- Wheel body for an indoor robot car; pushed on by hand, pulled off for service.
- Datum: the tyre's middle plane, positive outward.
- Shaft: 5.4 mm with flats 3.7 mm apart, held to 0.04 mm each way. The flats run from -19.1 to the shaft's end at -10.6. The gearbox's face is at -19.6.
- Screw heads beside the gearbox reach -14.2, from 19.5 mm off the axis outward.
- Tyre: rubber, hollow, 26 mm wide. Its two beads are 1.4 mm wide, from 10.3 to 11.7 mm each side of the datum, and 48.4 mm in bore. They must be stretched on and held sideways. The sidewalls are recessed outside the beads to a radius of 26.46 mm.
- Load: 7 N at the tread, 110 N mm with the motor stalled.
- 40,000 a year.

The tyre settles the outside. A barrel of 25 mm radius stretches the beads by 0.8 mm. Each bead sits between an outer lip of 26.5 mm radius and an inner rib of 26.2 mm, so it can't walk off sideways.

The shaft ends 10.6 mm inboard of the middle plane, so the hub reaches back to -18.6, 5.6 mm past the rim's edge and 1 mm short of the gearbox. It is slim, 4.1 mm in radius, and passes inside the screw heads. The seat is 8 mm deep and stops on the shaft's end. It slides with 0.1 mm of play, and six crushable ribs, 6 mm long and 0.1 mm tight, do the gripping.

Five spokes join hub and barrel, each with a 1.3 mm rib behind it. Moulded ABS gives tough walls, 1.3 to 1.5 mm in the barrel. The four small studs are decoration.

The part in build123d (millimetres):

```python
"""Rim."""

import math
from build123d import *

DRAFT = 0.6  # degrees, on moulded walls
UP = (Align.CENTER, Align.CENTER, Align.MIN)
TRACK = 138
MOTOR_Y = 40  # middle of each gearbox
BOX_T = 18.8
FACE = BOX_T / 2
LEAD_IN = 0.3
SHAFT_D = 5.4
SHAFT_FLATS = 3.7
SHAFT_OUT = 9
SHAFT_END = FACE + SHAFT_OUT
SEAT_L, SEAT_PLAY = 8, 0.1  # a hub's seat slides on the shaft
GRIP, CRUSH_RIB_TIP, CRUSH_RIB_L, CRUSH_RIB_X = 0.1, 0.05, 6, 1.1  # only its ribs grip, by so much across the shaft, and their tips crush
WHEEL_W = 26
RIM_FACE = WHEEL_W / 2
LIP_R, LIP_T, BARREL_R, BARREL_IN = 26.5, 1.3, 25, 23.7
BEAD_W, BEAD_RIB_R, BEAD_RIB_T = 1.4, 26.2, 1.1
LEDGE_R, LEDGE_Z, LEDGE_T, WELL_R = 20.6, 9.2, 1.4, 23
SPOKES, SPOKE_R, SPOKE_TIP_W, SPOKE_ROOT_W, SPOKE_FILLET = 5, 21.6, 5.8, 11.5, 6.5
SPOKE_HUB_Z, SPOKE_TIP_Z, SPOKE_T = 12.6, 11, 2.2
DISH_R, DISH_FLOOR_R, DISH_Z, DISH_WALL = 9.3, 7.8, 7.8, 1.5
CAP_R, CAP_Z = 4.7, 10.6
STUD_R, STUD_D = 6.2, 1.6
HUB_R = 4.1
HUB_END = MOTOR_Y + SHAFT_END - SEAT_L - TRACK / 2
RIB_T, RIB_HUB_Z, RIB_RIM_Z = 1.3, 4, -3


def lean(height, degrees=DRAFT):
    return height * math.tan(math.radians(degrees))


def corners(sketch, *points):
    return [v for v in sketch.vertices() if any(math.dist((v.X, v.Y), p) < 0.01 for p in points)]


def section(*points):
    """A closed outline; a third number rounds that corner."""
    with BuildSketch(mode=Mode.PRIVATE) as outline:
        turn = sum(a[0] * b[1] - b[0] * a[1] for a, b in zip(points, points[1:] + points[:1]))
        Polygon(*[p[:2] for p in (points if turn > 0 else points[::-1])], align=None)
        for p in points:
            if len(p) == 3:
                fillet(corners(outline, p[:2]), p[2])
    return outline.sketch


def turned(*points):
    """An outline of radius and height, to revolve about z."""
    return Plane.XZ * section(*points)


def double_d(diameter, flats):
    with BuildSketch(mode=Mode.PRIVATE) as outline:
        Circle(diameter / 2)
        Rectangle(diameter + 1, flats, mode=Mode.INTERSECT)
    return outline.sketch


def hub_seat():
    return double_d(SHAFT_D + SEAT_PLAY, SHAFT_FLATS + SEAT_PLAY)


def crush_ribs():
    """V ribs of 90 degrees in a hub's seat, rooted in its wall: two on each flat of the shaft, one on each round. Their tips follow the shaft."""
    tip, root = CRUSH_RIB_TIP / 2, SEAT_PLAY + GRIP
    rib = section((-tip, 0), (root, -tip - root), (root, tip + root))
    with BuildSketch(mode=Mode.PRIVATE) as ribs:
        with GridLocations(2 * CRUSH_RIB_X, 0, 2, 1), PolarLocations((SHAFT_FLATS - GRIP) / 2, 2, start_angle=90):
            add(rib)
        with PolarLocations((SHAFT_D - GRIP) / 2, 2):
            add(rib)
        add(double_d(SHAFT_D - GRIP, SHAFT_FLATS - GRIP), mode=Mode.SUBTRACT)
    return ribs.sketch


def level(z):
    return Plane.XY.offset(z)


def across(x):
    return Plane.YZ.offset(x)


def spoke_back():
    """Radius and height of the spokes' hidden face, from the dish to the ledge."""
    return [(DISH_R + 1.1, SPOKE_HUB_Z - SPOKE_T), (LEDGE_R, LEDGE_Z - 0.4)]


seat = RIM_FACE - LIP_T
rib = seat - BEAD_W
outside = [(LIP_R, RIM_FACE, 0.6), (LIP_R, seat + 0.1), (BARREL_R, seat), (BARREL_R, rib), (BEAD_RIB_R, rib - 0.1),
           (BEAD_RIB_R, rib - BEAD_RIB_T + 0.1), (BARREL_R, rib - BEAD_RIB_T)]
with BuildPart() as spokes:
    with BuildSketch(level(DISH_Z)) as star:
        root, tip = SPOKE_ROOT_W / 2, SPOKE_TIP_W / 2
        with PolarLocations(0, SPOKES):
            add(section((CAP_R, -root), (SPOKE_R, -tip, 0.8), (SPOKE_R, tip, 0.8), (CAP_R, root)))
        fillet([v for v in star.vertices() if DISH_FLOOR_R < math.hypot(v.X, v.Y) < LEDGE_R], SPOKE_FILLET)
    extrude(amount=WHEEL_W)
    revolve(turned((DISH_R, SPOKE_HUB_Z), (DISH_R, SPOKE_HUB_Z - SPOKE_T), *spoke_back(), (WELL_R, LEDGE_Z - 0.4), (WELL_R, SPOKE_TIP_Z),
                   (DISH_R + 5, SPOKE_HUB_Z, 30)), mode=Mode.INTERSECT)
with BuildPart() as web:  # a rib behind each spoke
    deep = SPOKE_HUB_Z - RIB_RIM_Z
    extrude(across(0) * section((-RIB_T / 2, SPOKE_HUB_Z), (RIB_T / 2, SPOKE_HUB_Z), (RIB_T / 2 - lean(deep), RIB_RIM_Z), (lean(deep) - RIB_T / 2, RIB_RIM_Z)), BARREL_R)
    side = section((HUB_R, RIB_HUB_Z), (DISH_R, RIB_HUB_Z, 5), (LEDGE_R - 4, RIB_RIM_Z, 8), (BARREL_IN + 0.5, RIB_RIM_Z), (BARREL_IN + 0.5, LEDGE_Z - 0.2),
                   (LEDGE_R, LEDGE_Z - 0.2), (DISH_R + 0.5, SPOKE_TIP_Z), (DISH_FLOOR_R + 0.5, DISH_Z - 0.5), (HUB_R, DISH_Z - 0.5))
    extrude(Plane.XZ * side, RIB_T, both=True, mode=Mode.INTERSECT)
with BuildPart() as rim:
    under = LEDGE_Z - LEDGE_T
    revolve(turned(*outside, *[(r, -z, *rest) for r, z, *rest in outside[::-1]], (BARREL_IN, -RIM_FACE, 0.6), (BARREL_IN - lean(RIM_FACE + under), under),
                   (LEDGE_R, under), (LEDGE_R, LEDGE_Z), (WELL_R, LEDGE_Z, 0.5), (WELL_R + 0.4, RIM_FACE, 0.8)))
    back = DISH_Z - DISH_WALL
    revolve(turned((0, CAP_Z), (CAP_R - 0.1, CAP_Z, 0.9), (CAP_R, DISH_Z), (DISH_FLOOR_R, DISH_Z, 0.6), (DISH_R - 0.1, SPOKE_HUB_Z), (DISH_R + 1.2, SPOKE_HUB_Z),
                   spoke_back()[0], (DISH_FLOOR_R + 1.1, back, 1.5), (HUB_R + lean(back - HUB_END), back), (HUB_R, HUB_END), (0, HUB_END)))
    add(spokes.part)
    with PolarLocations(0, SPOKES):
        add(web.part)
    with Locations((0, 0, DISH_Z)), PolarLocations(STUD_R, 4):  # dummy wheel nuts
        Cone(STUD_D / 2, STUD_D / 4, STUD_D / 2, align=UP)
    extrude(level(HUB_END) * hub_seat(), SEAT_L, mode=Mode.SUBTRACT)
    chamfer(rim.faces().sort_by(Axis.Z)[0].inner_wires()[0].edges(), LEAD_IN)
    extrude(level(HUB_END + SEAT_L) * crush_ribs(), -CRUSH_RIB_L)
    extrude(level(HUB_END + SEAT_L) * double_d(SHAFT_D - 1, SHAFT_FLATS - 0.4), CAP_Z - DISH_WALL - HUB_END - SEAT_L, taper=DRAFT, mode=Mode.SUBTRACT)  # cored

result = rim.part
```
